A running robot's left leg hangs on this inner thigh half. From the hip axis in the split plane, u is back, v up and x outward. The hip drive's output face is at x = -18, with six M5 threads and three 5 mm pins on a 31 mm circle, one pin straight up, and peaks at 150 N m. A fixed ring of 62 mm radius surrounds that drive from x = -20 inward.

Inside, a knee crank sweeps a 50 mm radius out to x = -9. Its 12 mm stub reaches x = -17.5 and needs a bearing. At v = -210 a 22 × 7 mm bearing sits at x = -18.5, beside a shank tongue that reaches x = -12, and takes 3.5 kN. A 10 mm thick link, centred on the split plane, runs from the crank to the shank. Between v = -62 and -150 it stays behind u = 11; its eyes, above and below, reach forward to u = 2.5. The knee bends 130 degrees; 3 degrees past straight, a heel on the tongue stops against the thigh at v = -204. The outer half brings M4 screws at (-50, -53), (-38, -115), (-8, -89), (-7, -166) and on a 116 mm circle at 15, 65, 115 and 165 degrees, and two holes for 4 mm dowels at (-52, -42) and (-21, -190). Build 200 a year.

All the leg's load enters through a web between the hip drive and the crank, where there is only 9 mm of depth. I use 8 mm of it at the hub, which leaves 1 mm to the crank, and taper the web to 5.5 mm toward the rim, which it meets in a 3 mm radius. The taper also keeps the rim 4.5 mm clear of the fixed ring.

Six M5 screws go in from the hollow side, with 3 mm under their heads. At about 10 kN each, friction holds 60 kN × 0.15 × 15.5 mm = 140 N m, and the pins take the rest of the 150. A 14 mm bore through the hub takes an 8 mm long bush for the crank's stub.

The material is 7075, milled from plate: hollow side and outline first, then the crowned side in soft jaws. The M4 threads are blind, so the inner face stays closed there. The dowels are pressed in here and slide into the other half.

The model, in CadQuery:

```python
"""Left inner thigh."""

import math
import cadquery as cq

THIGH = 210
RANGES = {"knee": (0, 130)}  # from the upright stance
PITCHES = {4: 0.7}
CLEAR = {5: 5.5}
SINK = {5: 9.5}
PRESSED = {4: 3.98}  # undersize reamers for h6 pins
DOWEL_DEEP = 7
LEAD_IN = 0.4
PIN_PROUD = 3.5

LARGE = dict(seal=(50, 58), out_circle=31, out_m=5, pin=5)
ROLL_RING = 62
THIGH_INNER, KNEE_FACE = 18, 9  # from the mid-plane to the pitch flange and to the knee drive's flange
HIP_ROUND, KNEE_ROUND, HAM = (0, 0, 65), (0, -THIGH, 25), (36, 92 - THIGH, 14)
THIGH_OUTLINE = [HIP_ROUND, KNEE_ROUND, (56, 36 - THIGH, -38), HAM]  # the hollow behind the knee clears the ankle drive
THIGH_INSIDE = [(-240, 26), (-145, 31), (-50, 38), (70, 42)]
THIGH_STEP = -50
THIGH_EDGE = 5
THIGH_WALL = 3
THIGH_BORE = 2 * HIP_ROUND[2] - 6
THIGH_POCKETS, FLOOR = [(-57, -82, -103, -113), (-117, -141, -158, -186)], 2  # top, terraces and bottom of each pocket; the wall that they leave under the crown
THIGH_POSTS, THIGH_DOWELS = [(-8, -89), (-7, -166)], [(-52, -42), (-21, -190)]
WEB_FACE, WEB_TAPER, WEB_CONE, WEB_FILLET = KNEE_FACE + 1, 2.5, (LARGE["seal"][0], 102), 3  # the leg hangs on the inner half's web: its inside, from the mid-plane; how much it thins, between which diameters; radius at the rim
RIM_CIRCLE = 116
RIM_TURNS = (15, 65, 115, 165)
RIM_BOSS = 4.5
RIM_BLEND = 6.5
KNEE_BEARING = dict(d=22, inner=10, outer=7)  # GE 12 spherical plain bearing
KNEE_SEAT = KNEE_BEARING["d"] + 0.03
KNEE_SPACER = (18, 1.5)
KNEE_CRANK = 38
KNEE_LEVER = 25
KNEE_EYE = 12
KNEE_LINK = 10
TONGUE = 12
STOP_FACE = 6


def polar(d, angles):
    return [(d / 2 * math.cos(math.radians(a)), d / 2 * math.sin(math.radians(a))) for a in angles]


def leftward(a, b):
    """The unit normal, toward the inside, of the tangent from circle a to circle b."""
    turn = math.atan2(b[1] - a[1], b[0] - a[0]) + math.acos((b[2] - a[2]) / math.dist(a[:2], b[:2]))
    return math.cos(turn), math.sin(turn)


def beside(a, b, v, gap):
    """The point at height v that lies gap inside the tangent from circle a to circle b."""
    nu, nv = leftward(a, b)
    return a[0] + (gap - a[2] - (v - a[1]) * nv) / nu, v


def belt(circles, start=0):
    """The outline inside a belt laid anticlockwise round circles (y, z, radius), at x = start; 0 is a sharp corner, a negative radius a hollow."""
    normals = [leftward(a, b) for a, b in zip(circles, circles[1:] + circles[:1])]
    on = lambda c, n: (c[0] - c[2] * n[0], c[1] - c[2] * n[1])
    path = cq.Workplane("YZ", origin=(start, 0, 0)).moveTo(*on(circles[0], normals[-1]))
    for k, c in enumerate(circles):
        come, go = (math.atan2(n[1], n[0]) for n in (normals[k - 1], normals[k]))
        half = come + ((go - come) % math.tau if c[2] > 0 else -((come - go) % math.tau)) / 2
        if c[2]:
            path = path.threePointArc(on(c, (math.cos(half), math.sin(half))), on(c, normals[k]))
        path = path.lineTo(*on(circles[(k + 1) % len(circles)], normals[k]))
    return path.close()


def panel(u0, v0, u1, v1, r=0, start=0):
    return belt([(u0 + r, v0 + r, r), (u1 - r, v0 + r, r), (u1 - r, v1 - r, r), (u0 + r, v1 - r, r)], start)


def posts(spots, d, start, end):
    """Round posts along x at spots (y, z)."""
    return cq.Workplane("YZ", origin=(start, 0, 0)).pushPoints(spots).circle(d / 2).extrude(end - start)


def spin(profile, height=0):
    """A body turned about x at that height, from corners (diameter, x)."""
    return (
        cq.Workplane("XY", origin=(0, 0, height))
        .polyline([(x, d / 2) for d, x in profile])
        .close()
        .revolve(360, (0, 0, 0), (1, 0, 0))
    )


KNEE_MIDDLE = TONGUE + KNEE_SPACER[1] + KNEE_BEARING["inner"] / 2
THIGH_SCREWS = [beside(HIP_ROUND, KNEE_ROUND, v, 6) for v in (-53, -115)] + THIGH_POSTS
RIM_SCREWS = polar(RIM_CIRCLE, RIM_TURNS)


def width_at(widths, v):
    crown = cq.Edge.makeSpline([cq.Vector(w, z) for z, w in widths])
    low, high = 0.0, 1.0
    for _ in range(40):
        middle = (low + high) / 2
        if crown.positionAt(middle).y < v:
            low = middle
        else:
            high = middle
    return crown.positionAt(low).x


def floor_at(widths, v):
    """How deep a pocket may go that reaches down to v."""
    return math.floor(2 * (width_at(widths, v) - FLOOR)) / 2


def limb_half(outline, widths, edge):
    """Half a limb: its side outline, crowned across to the widths, with a rounded edge."""
    return (
        cq.Workplane("XZ", origin=(0, 80, 0))
        .spline([(w, v) for v, w in widths])
        .lineTo(0, widths[-1][0])
        .lineTo(0, widths[0][0])
        .close()
        .extrude(160)
        .intersect(belt(outline, -80).extrude(160))
        .faces(">X")
        .edges()
        .fillet(edge)
        .mirror("YZ")
    )


def crank_room(depth, radius):
    """The round room in which the knee crank swings, with the bosses of the rim's screws blended into its wall."""
    spot = lambda d, a: cq.Vector(*polar(d, [a])[0])
    a, b, c = RIM_CIRCLE / 2, THIGH_BORE / 2 - RIM_BLEND, RIM_BOSS + RIM_BLEND
    turn = math.degrees(math.acos((a**2 + b**2 - c**2) / (2 * a * b)))  # from a boss to the centres of its blends
    path = cq.Workplane("YZ").moveTo(*polar(THIGH_BORE, [RIM_TURNS[0] - turn])[0])
    for angle, following in zip(RIM_TURNS, RIM_TURNS[1:] + (RIM_TURNS[0] + 360,)):
        boss = spot(RIM_CIRCLE, angle)
        before, after = spot(2 * b, angle - turn), spot(2 * b, angle + turn)
        touch = lambda p: boss + (p - boss) * (RIM_BOSS / c)
        middle = lambda p: p + (p.normalized() + (boss - p).normalized()).normalized() * RIM_BLEND
        path = (
            path.threePointArc(middle(before), touch(before))
            .threePointArc(spot(RIM_CIRCLE - 2 * RIM_BOSS, angle), touch(after))
            .threePointArc(middle(after), spot(THIGH_BORE, angle + turn))
            .threePointArc(spot(THIGH_BORE, (angle + following) / 2), spot(THIGH_BORE, following - turn))
        )
    return path.close().extrude(-depth).faces("<X").edges().fillet(radius)


def thigh_room(half, widths):
    """Cuts what the thigh has inside: room for link and knee, pockets between ribs, and a bearing seat."""
    front = lambda v, r: (*beside(HIP_ROUND, KNEE_ROUND, v, r + THIGH_WALL), r)
    back = lambda v, r: (*beside(HAM, HIP_ROUND, v, r + THIGH_WALL), r)
    hollow, ham = (*THIGH_OUTLINE[2][:2], THIGH_OUTLINE[2][2] - THIGH_WALL), (33, THIGH_POCKETS[1][0] - 9, 9)
    upper = lambda top, low: [front(top - 8, 8), front(low + 16, 16), back(low + 6, 6), back(top - 6, 6), (0, 0, -ROLL_RING - 4)]
    lower = lambda top, low: [front(top - 12, 12), front(low + 6, 6), *([(2, low + 12, 12), hollow] if low < hollow[1] else [(*beside(hollow, ham, low + 6, 6), 6)]), ham]
    screw_posts = posts(THIGH_POSTS, 10, 0, -60)
    for outline, (top, *terraces) in zip((upper, lower), THIGH_POCKETS):
        for low in terraces:
            half = half.cut(belt(outline(top, low)).extrude(-floor_at(widths, low)).cut(screw_posts))
    half = half.cut(panel(6, -260, 90, 0, 6).extrude(-(KNEE_LINK / 2 + 1)))
    half = half.cut(
        belt([(-40, STOP_FACE - THIGH, 0), (-40, -260, 0), (70, -260, 0), (70, 62 - THIGH, 0), (8, 56 - THIGH, 6), (-2, 34 - THIGH, -4), (-6, 24 - THIGH, 6), (-10, 13 - THIGH, 10), (-22, STOP_FACE - THIGH, 0)])
        .extrude(-(TONGUE + 1))
    )
    half = half.cut(
        belt([(u, v - THIGH, 7) for u, v in polar(2 * KNEE_CRANK, (30, KNEE_LEVER + RANGES["knee"][1] - 90))])
        .extrude(-(TONGUE + 4.5))
    )  # for the link pin's screw
    shoulder, mouth = KNEE_MIDDLE - KNEE_BEARING["outer"] / 2, KNEE_MIDDLE + KNEE_BEARING["outer"] / 2
    seat = [
        (0, 0),
        (KNEE_SPACER[0] + 0.8, 0),
        (KNEE_SPACER[0] + 0.8, -shoulder),
        (KNEE_SEAT, -shoulder),
        (KNEE_SEAT, -mouth),
        (KNEE_SEAT + 1, -mouth - 0.5),
        (KNEE_SEAT + 2, -mouth - 0.5),
        (KNEE_SEAT + 2, -40),
        (0, -40),
    ]
    return half.cut(spin(seat, -THIGH))


def bolt_to(half, g, grip, top):
    """Cuts the holes of a link that lies on a drive's flange: screws with that grip, sunk from top, and the three pins."""
    spots = polar(g["out_circle"], range(0, 360, 60))
    return (
        half.cut(posts(spots, CLEAR[g["out_m"]], grip - THIGH_INNER, -THIGH_INNER))
        .cut(posts(spots, SINK[g["out_m"]], top - THIGH_INNER, grip - THIGH_INNER))
        .cut(posts(polar(g["out_circle"], (90, 210, 330)), g["pin"], PIN_PROUD + 0.5 - THIGH_INNER, -THIGH_INNER))
    )


def tap(half, spots, m, depth):
    """Blind threads, drilled 2.5 pitches deeper."""
    return half.cut(posts(spots, m, 0, -depth)).cut(posts(spots, m - PITCHES[m], -depth, -depth - 2.5 * PITCHES[m]))


def make_inner_thigh():
    web = WEB_TAPER - THIGH_INNER
    half = limb_half(THIGH_OUTLINE, THIGH_INSIDE, THIGH_EDGE)
    half = half.cut(panel(-80, THIGH_STEP, 80, 80, start=-60).extrude(web + 60))  # step for the fixed ring round the hip drive
    half = half.cut(posts([(0, 0)], 2 * ROLL_RING + 4, -60, web))
    half = half.union(spin([(0, -THIGH_INNER), (WEB_CONE[0], -THIGH_INNER), (WEB_CONE[1], web), (0, web)]))  # the web runs into the hub without a corner
    half = half.cut(crank_room(WEB_FACE, WEB_FILLET))
    half = thigh_room(half, THIGH_INSIDE)
    half = bolt_to(half, LARGE, 3, 9)
    eye = KNEE_EYE + 2
    half = half.cut(
        spin([(0, -WEB_FACE), (eye + 2 * LEAD_IN, -WEB_FACE), (eye, -WEB_FACE - LEAD_IN), (eye, -THIGH_INNER), (0, -THIGH_INNER)])
    )  # for the bush that carries the knee crank's stub
    half = tap(half, THIGH_SCREWS + RIM_SCREWS, 4, 10.5)
    return half.cut(posts(THIGH_DOWELS, PRESSED[4], 0, -DOWEL_DEEP))


result = make_inner_thigh()
```
